Base of a robot's cabinet. Datum: robot's centre; x left, y rear; mm.

- Stands on M8 posts: (±125, -118), (±125, 125).
- Uprights: (±175.3, -170), (±175.3, 130), each with two M5 threads 16 apart along x. Rear ones press down with 190 N.
- M5 door rods: (±178.1, -140), (±185, -33).
- Door screws' 11 mm bearings: (±178.1, -96), (±185, -68), true to the rods.
- Two door motors at (±40, 196), M4 at ±30 in x. Their pulleys and M3 heads (31 square) hang below and shift 3 mm along y.
- Rim below: M4 at (±178, -195), (±100, 221).
- Rear cover: M4 at x = ±140, facing y = 238, 25 above the underside.
- Side skins: 3 mm tongues, inner face x = ±202.5, front y = -142, slid in 8 forward. At the plate's height the skins' lower edges reach in to x = ±198, but only to ±209.2 in a notch at the tongues.
- Lower door, shut, wraps round the plate's front: inside x = ±193, y = -233, corners R53, sides back to y = -161.
- M8x1 switch: (178.1, -125). Cables: 30 mm at (135, 190), (-150, 190).
- 300 a year.

Nearly everything here is a position, and a laser cuts all positions in one set-up. The plate is 3 mm 5052-H32, which also folds without cracking.

The uprights stand outside the posts, which bends the plate. At a rear one: 190 N x 50 mm over a strip 100 mm wide gives 9,500 / (100 x 3.04² / 6) = 62 MPa, about a third of the alloy's yield.

The seats of the four screw bearings are reamed after cutting, so that the bearings fit. The switch's thread is tapped in the same jig.

A screw that isn't true to its rod binds, and reaming alone doesn't prevent that: each rod's M5 screw has 0.25 mm of play all round in its 5.5 mm hole. So on each side one gauge, plugged into both reamed seats, must hold both rods while their screws are tightened: 44 mm between centres at x = ±178.1 and 35 mm at ±185. On a single plug a rod could still swing 0.25 mm sideways.

Each motor has a window of 42 x 48 mm. Its screw heads reach 18.4 mm from the middle, or 21.4 when shifted, so they clear the edge along y.

Two tabs, 40 mm wide, fold up at the rear for the cover. For the tongues, each flank has a fork with a 3.6 mm slot, open to the rear and flared at its mouth.

The part in build123d (millimetres):

```python
"""Floor plate."""

import math
from itertools import pairwise
from build123d import *

WALL = 3  # formed and hot-bent ABS
PLATE = 3.04
SHEET = 1.9
PLATE_BEND = 4  # inside radius
CLEAR = {2: 2.4, 3: 3.4, 4: 4.5, 5: 5.5, 6: 6.6, 8: 9}  # ISO 273 medium clearance holes
CLINCH = {4: (5.4, 7.9, 2), 6: (8.7, 11, 4)}  # self-clinching nuts: hole, body, height
SIDES = (1, -1)  # left, right
STANDOFF = 12  # between a skin and its tab
TAB_WIDE = 40
POSTS = [(side * 125, y) for side in SIDES for y in (-118, 125)]
GROMMET_HOLE = 30
CAB_HALF = 215
CAB_REAR = 253
RIM_SCREWS = [(side * x, y) for side in SIDES for x, y in ((178, -195), (100, 221))]
FRAME_HALF, FRAME_NOSE, FRAME_END, FRAME_STEP = 197, 189.5, 228, -157
FRAME_TAB_X, FRAME_TAB_HIGH, FRAME_TAB_SCREW = 140, 34, 25
FRAME_TAB_FACE = CAB_REAR - WALL - STANDOFF
LINER_HALF = 161
UPRIGHT, UPRIGHT_HOLES = (28.575, 11.112), 16  # the front ones are the doorway's jambs, and leave a slot under 12
UPRIGHT_X = LINER_HALF + UPRIGHT[0] / 2
UPRIGHT_Y = ((-170, 130), (-156, 108))  # for each level
KEYHOLE_SLIDE = 8
SKIN_BAR, SKIN_BAR_Y = (9.525, 19.05), -142  # stiffens a side skin's front edge where the door's arm passes; its section and front face
SKIN_BAR_X = CAB_HALF - WALL - SKIN_BAR[0]
SKIN_TONGUE, TONGUE_PLAY = (3, 8), 0.3  # at each of its ends
FORK, FORK_Y = 208.7, (SKIN_BAR_Y - 6, SKIN_BAR_Y + KEYHOLE_SLIDE - 1)  # floor and shelf each hold a tongue in a fork that is open to the rear
CURTAIN = (10, 24, 310)
CURTAIN_Y = -202
CABLE_RISERS = [(135, 190), (-150, 190)]
LOWER_INSET = 19  # the lower door lies this far behind the face
BUSH_CENTRE = 13
LOWER_ARM_X, FACE_ARM_X = CAB_HALF - LOWER_INSET - WALL - SHEET, 198  # inner face of the stiffeners' arms
LOWER_GUIDE = (LOWER_ARM_X - BUSH_CENTRE, -140)
FACE_GUIDE = (FACE_ARM_X - BUSH_CENTRE, -33)
GUIDES = [(side * x, y) for x, y in (LOWER_GUIDE, FACE_GUIDE) for side in SIDES]
LOWER_SWITCH = (LOWER_GUIDE[0], -125)
DOOR_SCREW = {"face": (FACE_GUIDE[0], -68), "lower": (LOWER_GUIDE[0], -96)}  # the left one
DOOR_MOTOR_AT = {"face": (40, 196), "lower": (-40, 196)}  # behind the lower liner
FOOT_BEARING = (11, 5)
MOTOR_SLOTS = 60
MOTOR_WINDOW = (42, 48, 4)
UP = (Align.CENTER, Align.CENTER, Align.MIN)


def pair(across, x=0, y=0):
    return [(x + side * across / 2, y) for side in SIDES]


def band(points, radii, near, far):
    """A bent strip: all that lies between near and far to the left of a path with rounded corners."""
    path = [Vector(p) for p in points]
    ways = [(b - a).normalized() for a, b in pairwise(path)]
    lefts = [Vector(-way.Y, way.X) for way in ways]
    mitres = [lefts[0], *((a + b) / (1 + a.dot(b)) for a, b in pairwise(lefts)), lefts[-1]]
    turns = [math.copysign(1, a.cross(b).Z) for a, b in pairwise(ways)]
    edges = [[p + mitre * distance for p, mitre in zip(path, mitres)] for distance in (near, far)]
    with BuildSketch() as strip:
        with BuildLine():
            for edge, distance in zip(edges, (near, far)):
                FilletPolyline(*edge, radius=[r - turn * distance for r, turn in zip(radii, turns)])
            Line(edges[0][0], edges[1][0])
            Line(edges[0][-1], edges[1][-1])
        make_face()
    return strip.sketch.face()


def folded(middle, thickness, radius):
    """The section of a folded sheet, from the corners of its middle line."""
    return band(middle, [radius + thickness / 2] * (len(middle) - 2), -thickness / 2, thickness / 2)


def rounded(corners):
    """An outline from (x, y, radius) corners."""
    with BuildSketch() as outline:
        with BuildLine():
            Polyline(*[corner[:2] for corner in corners], close=True)
        make_face()
        for x, y, radius in corners:
            if radius:
                fillet(outline.vertices().sort_by_distance((x, y, 0))[0], radius)
    face = outline.sketch.face()
    return face if face.normal_at().Z > 0 else -face


def both_sides(corners):
    """The corners of the left half, then their mirror images."""
    return [*corners, *((-x, *rest) for x, *rest in reversed(corners))]


def hole_pattern(sizes):
    """A sketch of round holes, from {diameter: places}."""
    with BuildSketch() as pattern:
        for diameter, spots in sizes.items():
            with Locations(*spots):
                Circle(diameter / 2)
    return pattern.sketch


def tab_section(root, face, tip):
    """A tab of a plate on z = 0: it begins at root, and is bent so that its outside lies at face and it ends at the height tip."""
    half = PLATE / 2
    middle = face - math.copysign(half, face)
    return folded([(root, half), (middle, half), (middle, tip)], PLATE, PLATE_BEND)


def uprights(level):
    return [(side * UPRIGHT_X, y) for side in SIDES for y in UPRIGHT_Y[level]]


def upright_screws(level):
    return [hole for spot in uprights(level) for hole in pair(UPRIGHT_HOLES, *spot)]


def lead_screws():
    return [(side * x, y) for x, y in DOOR_SCREW.values() for side in SIDES]


def motor_plate_screws():
    return [hole for spot in DOOR_MOTOR_AT.values() for hole in pair(MOTOR_SLOTS, *spot)]


def fork_outline():
    """The corners of the left fork; its mouth flares to lead the tongue in."""
    (front, rear), inner, outer, root = FORK_Y, SKIN_BAR_X - TONGUE_PLAY, SKIN_BAR_X + SKIN_TONGUE[0] + TONGUE_PLAY, SKIN_BAR_Y - 1
    return [(FRAME_HALF, front, 2), (FORK, front, 2), (FORK, rear, 0), (outer, rear, 2), (outer, root, 1), (inner, root, 1), (inner, rear, 2), (FRAME_HALF, rear, 2)]


def frame_plate(way, holes, forks=True):
    """A plate on z = 0 whose rear edge carries two tabs, bent up (way 1) or down; those above the floor are notched for the light curtains' leads."""
    flank = [(FRAME_NOSE, -FRAME_END, 50), (FRAME_NOSE, FRAME_STEP, 0), (FRAME_HALF, FRAME_STEP, 4), *fork_outline() * forks, (FRAME_HALF, FRAME_END, 30)]
    outline = rounded(both_sides(flank))
    base = 0 if way > 0 else PLATE
    section = tab_section(FRAME_END - 5, FRAME_TAB_FACE, base + way * FRAME_TAB_HIGH)
    with BuildPart() as plate:
        extrude(outline, PLATE)
        for side in SIDES:
            extrude(Plane.YZ.offset(side * FRAME_TAB_X) * section, TAB_WIDE / 2, both=True)
            if way < 0:
                with Locations((side * (LINER_HALF + CURTAIN[1] - 0.5), CURTAIN_Y - CURTAIN[1] / 2, 0)):
                    Box(2 * CURTAIN[1], 2 * CURTAIN[1] + 1, PLATE, align=UP, mode=Mode.SUBTRACT)
        extrude(hole_pattern({GROMMET_HOLE: CABLE_RISERS} | holes), PLATE, mode=Mode.SUBTRACT)
        extrude(Plane.XZ.offset(-FRAME_TAB_FACE) * hole_pattern({CLINCH[4][0]: pair(2 * FRAME_TAB_X, y=base + way * FRAME_TAB_SCREW)}), PLATE, mode=Mode.SUBTRACT)
    return plate.part


plate = frame_plate(1, {CLEAR[5]: GUIDES + upright_screws(0), CLEAR[8]: POSTS, CLINCH[4][0]: RIM_SCREWS + motor_plate_screws(), 8: [LOWER_SWITCH], FOOT_BEARING[0]: lead_screws()})
with BuildPart() as floor:
    add(plate)
    with BuildSketch():
        with Locations(*DOOR_MOTOR_AT.values()):
            RectangleRounded(*MOTOR_WINDOW)
    extrude(amount=PLATE, mode=Mode.SUBTRACT)

result = floor.part
```
